Above the battery of a promoter robot, this part carries the upper body: 21 kg, and up to 110 N m when someone pushes at the head. From the point midway between the body frame's four feet, on its top face, in mm with y rearward, it stands on four posts with M8 screws at (±152, −185 and 190), and the body frame's feet bolt down with M8 at (±98, ±60), where no spanner reaches underneath; M5 screws for the body shell pass upward at (±156, −218), (±100, 120) and (±35, 120), 8 mm locating pins drop in at (±156, −120), and a lid on top takes M5 at (±110, 190). Two cable bundles rise at (±70, 0) through grommets for a 50 mm hole, the battery's guides lie 42 below, and 11 are needed a year.

The push matters more than the weight. Fore and aft it pulls on feet 120 apart with 110 / 0.12 = 920 N, in the middle of a 375 mm span between posts. A flat 3 mm sheet would spring there.

I cut the deck from 3 mm 5052-H32 and fold both long sides down by 28. On the full section this raises the lengthwise stiffness about forty times, from 0.8 to 34 thousand mm⁴, and stays above the battery guides. The inside bend radius is 3, one thickness.

The sheet is 352 × 460, which takes in all the posts and screws. Holes of 11 hold M8 rivet nuts under the feet, so the bolts go in from above alone. Holes of 6.4 take clinch nuts for the lid. The shell's pins get 8.8, which places it within 0.4; its M5 screws get 6.6, so they follow the pins.

The model, in OpenSCAD:

```openscad
// Deck. x and y are the brief's; z points up from the underside of the sheet, so the brief's datum, on the top face, lies at z = 3.

$fn = 96;
eps = 0.01;

SIDES = [1, -1];  // the robot's left (+x), then its right

// clearance holes, ISO 273 medium
CLEAR_M6 = 6.6;
CLEAR_M8 = 9;
RIVET_NUT_M8 = 11;  // hole for a rivet nut

function corners(x, y) = [for (i = SIDES, j = SIDES) [i * x, j * y]];
function paired(spots) = [for (p = spots, s = SIDES) [s * p[0], p[1]]];

LID_SCREWS = paired([[110, 190]]);
DECK_T = 3;
DECK_X = 176;
DECK_Y = [-250, 210];
DECK_FLANGE = 28;
DECK_POSTS = paired([[152, -185], [152, 190]]);
DECK_WAYS = paired([[70, 0]]);
GROMMET_D = 50;
TORSO_SCREWS = paired([[156, -218], [100, 120], [35, 120]]);
TORSO_PINS = paired([[156, -120]]);
TORSO_PIN_D = 8;
POST_Y = 60;
FOOT_BOLT_X = 98;
FOOT_BOLTS = corners(FOOT_BOLT_X, POST_Y);
CLINCH_D = 6.4;

// Vertical holes from a to b, one at each spot.
module bore(d, a, b, spots) {
    for (s = spots)
        translate([s[0], s[1], a - eps])
            cylinder(d = d, h = b - a + 2 * eps);
}

// A block of half-width x below the height top, with its corners rounded.
module rounded(x, top, r) {
    depth = 2 * DECK_FLANGE;
    offset(r = r) offset(delta = -r)
        translate([-x, top - depth])
            square([2 * x, depth]);
}

// The section of the sheet; every bend has an inside radius of one thickness.
module folded(t) {
    difference() {
        rounded(DECK_X, t, 2 * t);
        rounded(DECK_X - t, 0, t);
        // open below the flanges
        translate([-DECK_X - 1, t - 3 * DECK_FLANGE])
            square([2 * DECK_X + 2, 2 * DECK_FLANGE]);
    }
}

module deck(t = DECK_T) {
    difference() {
        translate([0, DECK_Y[1], 0])
            rotate([90, 0, 0])
                linear_extrude(height = DECK_Y[1] - DECK_Y[0])
                    folded(t);
        bore(CLEAR_M8, 0, t, DECK_POSTS);
        bore(RIVET_NUT_M8, 0, t, FOOT_BOLTS);
        bore(CLINCH_D, 0, t, LID_SCREWS);
        bore(CLEAR_M6, 0, t, TORSO_SCREWS);
        bore(TORSO_PIN_D + 0.8, 0, t, TORSO_PINS);
        bore(GROMMET_D, 0, t, DECK_WAYS);
    }
}

deck();
```
